This piece hangs the welding nozzle under the laser head and lets it be screwed up or down to the focus. One per arm, 1,000 a year.

Let z = 0 be the underside of the head's lowest block. The block is 9 mm thick with an M16 x 1 thread right through. Argon at 0.2 bar enters by a channel in its top 2 mm and must flow down the nozzle. The nozzle tube has an M12 x 1 stud 14 mm long, of which a lock nut takes 6. In the middle setting the nut's lower face is at z = −26, and the tube must move 2 mm either way. The beam needs 10 mm clear above the stud. Design for a knock of 140 N sideways on the tip, at z = −93. Spatter and heat come from below.

It is a threaded sleeve, so it is turned complete from 6061-T6 bar.

The nut's upper face lies at −20 in the middle setting, and that sets the body's length. The body is 18 mm across, enough to make a shoulder against the block. The M12 thread is 11 mm deep: the stud fills 8, which leaves 3 to screw in and still 6 engaged when it is 2 mm out.

Above, the M16 stud is 7 mm long, not 9, so it stops below the gas channel. The bore there is 11 mm, which clears the beam and lets the gas down.

A thread relief lets the shoulder seat fully. It is the weakest section, 14.4 mm outside and 11 inside: 140 × 95 / 193 = 69 MPa, about a quarter of the alloy's yield.

CAD program (FreeCAD, mm):

```python
"""Nozzle collar."""

import FreeCAD as App
import Part
from FreeCAD import Vector

LEAD = 0.3  # lead-in chamfer
NOZZLE_SEAT = 9
COLLAR_R = 9
COLLAR = 20
COLLAR_THREAD = 16
NOZZLE_R = 6
NOZZLE_THREAD = 2 * NOZZLE_R
COLLAR_TAPPED = 11
THREAD_RELIEF = (2, 0.8)


def half_section(points):
    """Section of a round piece from (r, z) corners; a third number chamfers the corner."""
    corners = [Vector(p[0], 0, p[1]) for p in points]
    outline = []
    for i, p in enumerate(points):
        corner = corners[i]
        if len(p) == 3:
            before = (corners[i - 1] - corner).normalize()
            after = (corners[(i + 1) % len(corners)] - corner).normalize()
            outline += [corner + before * p[2], corner + after * p[2]]
        else:
            outline.append(corner)
    return Part.Face(Part.makePolygon(outline + [outline[0]]))


def thread_relief(r):
    width, depth = THREAD_RELIEF
    return [(r - depth, 0), (r - depth, width), (r, width)]


def nozzle_collar_section():
    stud, bore = COLLAR_THREAD / 2, NOZZLE_THREAD / 2
    return half_section([(bore, -COLLAR), (COLLAR_R, -COLLAR, LEAD), (COLLAR_R, 0), *thread_relief(stud),
                         (stud, NOZZLE_SEAT - 2, 0.6), (bore - 0.5, NOZZLE_SEAT - 2), (bore - 0.5, COLLAR_TAPPED - COLLAR), (bore, COLLAR_TAPPED - COLLAR)])


profile = nozzle_collar_section()

result = profile.revolve(Vector(0, 0, 0), Vector(0, 0, 1), 360)
Part.show(result)
```
